- Closes the suction rooms of two brake fluid pumps at the end face of their block.
- Positions are (height, side) in mm, from the unit's underside and middle plane.
- Suction rooms: 11 mm bores at (52, ±24). Round each lies an O-ring of 14 × 1.5 mm in a seat of 17 mm outside diameter, cut in the block; it needs a flat face opposite.
- Tapped M4 holes in the block: (61, ±39.5) and (33, 0). Screw heads are 7 mm across and 4 mm high.
- Room: the block's face reaches 47.5 mm to each side. Two plug heads of 13 mm diameter stand at (69, ±25), 9 mm proud; nothing may stand out further than they do.
- Load: O-ring squeeze and slight suction, no pump pressure.
- DOT 4 inside, road spray outside.
- 56,000 a year.

With no pump pressure behind it, the cover can be a casting, and 56,000 a year pays for a die. A380 it is.

The plate is 7.5 mm thick, so the screw heads sink in: they bear 3 mm above the sealing face and end 0.5 mm below the outside. A solid plate of that thickness would cast badly. Pockets from the sealing side therefore leave a 2.5 mm floor, and two of the hollows enlarge the suction rooms. The other pockets stay about 2 mm clear of the O-ring seats, so each ring meets an unbroken flat.

The outline follows the three screws: a lobe below for the middle one, and two ears above. Between the ears the edge stops at 62 mm, half a millimetre short of the plug heads. The outside has 2° of draft and the pockets 4.5°, all drawn square to the sealing face.

The model, in build123d:

```python
"""Pump cover. Closes both suction rooms. z runs outward from the block's end face; x is the height above the unit's underside, y the side from its middle plane."""

from build123d import *

SIDES = (1, -1)
MOTOR_Z = 24
INLET_Y = 52
COVER_SCREWS = [(61, 39.5), (61, -39.5), (33, 0)]
COVER_T, COVER_WALL, COVER_Y0, COVER_Y1, COVER_Z, COVER_LOBE_Y, COVER_LOBE_Z = 7.5, 2.5, 38, 62, 45.5, 26, 17
COVER_EAR_Y, COVER_EAR_Z = 69, 36


def revolved(points):
    """A solid of revolution about z through (diameter, z) points, closed along the axis."""
    corners = [(d / 2, 0, z) for d, z in [(0, points[0][1]), *points, (0, points[-1][1])]]
    corners = [p for k, p in enumerate(corners) if p != corners[k - 1]]
    return Solid.revolve(Face(Wire.make_polygon(corners)), 360, Axis.Z)


def outline(corners):
    """A sketch through (u, v) or (u, v, radius) corners."""
    clockwise = sum(a[0] * b[1] - b[0] * a[1] for a, b in zip(corners, [*corners[1:], corners[0]])) < 0
    with BuildSketch() as s:
        Polygon(*[c[:2] for c in (corners[::-1] if clockwise else corners)], align=None)
        for c in corners:
            if len(c) > 2:
                fillet(s.vertices().sort_by_distance((c[0], c[1], 0))[0], c[2])
    return s.sketch


def mirrored(corners):
    """Closes half an outline about v = 0."""
    return [*corners, *[(c[0], -c[1], *c[2:]) for c in reversed(corners) if c[1]]]


def cover_outline():
    return outline(mirrored([(COVER_LOBE_Y, COVER_LOBE_Z, 4), (COVER_Y0, COVER_LOBE_Z, 2), (COVER_Y0, COVER_Z, 5), (COVER_EAR_Y, COVER_Z, 4), (COVER_EAR_Y, COVER_EAR_Z, 3), (COVER_Y1, COVER_EAR_Z - 5, 3)]))


def cover_hollows():
    """The suction rooms and the pockets that keep the walls even"""
    with BuildPart() as hollows:
        with BuildSketch():
            with Locations(*[(INLET_Y, s * MOTOR_Z) for s in SIDES]):
                Circle(5.5)
            with Locations((INLET_Y - 2, 0)):
                RectangleRounded(19, 27, 3)
            with Locations(*[(46.5, s * 38.5) for s in SIDES]):
                RectangleRounded(12, 8.5, 3)
            with Locations(*[(33.5, s * 10.5) for s in SIDES]):
                RectangleRounded(9.5, 7.5, 3)
        extrude(amount=COVER_T - COVER_WALL, taper=4.5)
        fillet(hollows.edges().group_by(Axis.Z)[-1], 1)
    return hollows.part


with BuildPart() as cover:
    extrude(cover_outline(), amount=COVER_T, taper=2)
    add(cover_hollows(), mode=Mode.SUBTRACT)
    with Locations(*COVER_SCREWS):
        add(revolved([(4.5, 0), (4.5, 3), (7.6, 3), (8.2, COVER_T)]), mode=Mode.SUBTRACT)

result = cover.part
```
